In the robot's switch a bronze leaf spring lies on a fixed contact with 1.5 N when the motor is on. That contact is yours.

It crosses a plastic case. Measured to the right from the inner face of the left wall, that wall is 2.6 thick and has a reamed hole of 2.0. The leaf covers 0.7 to 7.1. The right half has a drilled hole of 2.6 from 8.9 to 10.4, and slides off during repair. The leaf's position assumes a contact surface 2.5 in diameter.

A thin stranded lead must be attached before fitting, clear of the leaf. The current is 0.37 A, or 1.4 A with the motor stalled. The contact may not stand out of the case on either side. Dry indoor air; one a year.

The contact has to conduct, take solder and stay put in plastic, so I turn it from C360 brass.

A tip turned to 2.02 and then knurled, 2.5 long, presses into the left wall's 2.0 hole. The step up to the 2.5 body is a shoulder that sets the depth, and the tip stops 0.1 short of the outside.

The body runs 10.2 to the right. Its end rests in the right half's 2.6 hole, which supports it against the leaf yet lets that half slide off. It also ends 0.2 inside the case.

The lead is soldered round a neck of 1.5, cut from 7.4 to 8.7. That is 0.3 beyond the leaf's edge and just short of the right-hand hole. The neck keeps the joint inside the body's diameter, so the end still passes into its hole.

The model, in CadQuery:

```python
"""Contact pin. Its knurled tip, drawn as turned, goes into the left half up to the shoulder at z = 0; its lead is soldered round the neck beforehand.

z = 0 is the inner face of the left wall and +z points left, so distances to the right of that face are negative z.
"""

from math import copysign
import cadquery as cq

contact_bore = 2
tight = 0.02
nose_off = 0.2
contact_d = 2.5
contact_l = 10.2
contact_tip, contact_neck = (contact_bore + tight, 2.5), (1.5, 7.4, 8.7)  # diameter and length; diameter, from and to


def turned(points):
    """A half section of (radius, z) points, for a revolve about z."""
    return cq.Workplane("XZ").polyline(points).close()


def shaft_section(points):
    """The same for a solid shaft, closed along its axis."""
    return turned([(0, points[0][1]), *points, (0, points[-1][1])])


def shaft_end(d, z):
    """The chamfered end of a shaft at z, from its face to its side."""
    return [(d / 2 - nose_off, z), (d / 2, z - copysign(nose_off, z))]


contact_section = [*shaft_end(*contact_tip), (contact_tip[0] / 2, 0), (contact_d / 2, 0), (contact_d / 2, -contact_neck[1]), (contact_neck[0] / 2, -contact_neck[1]),
                   (contact_neck[0] / 2, -contact_neck[2]), (contact_d / 2, -contact_neck[2]), *shaft_end(contact_d, -contact_l)[::-1]]

pin = shaft_section(contact_section).revolve(360, (0, 0, 0), (0, 1, 0))

result = pin
```
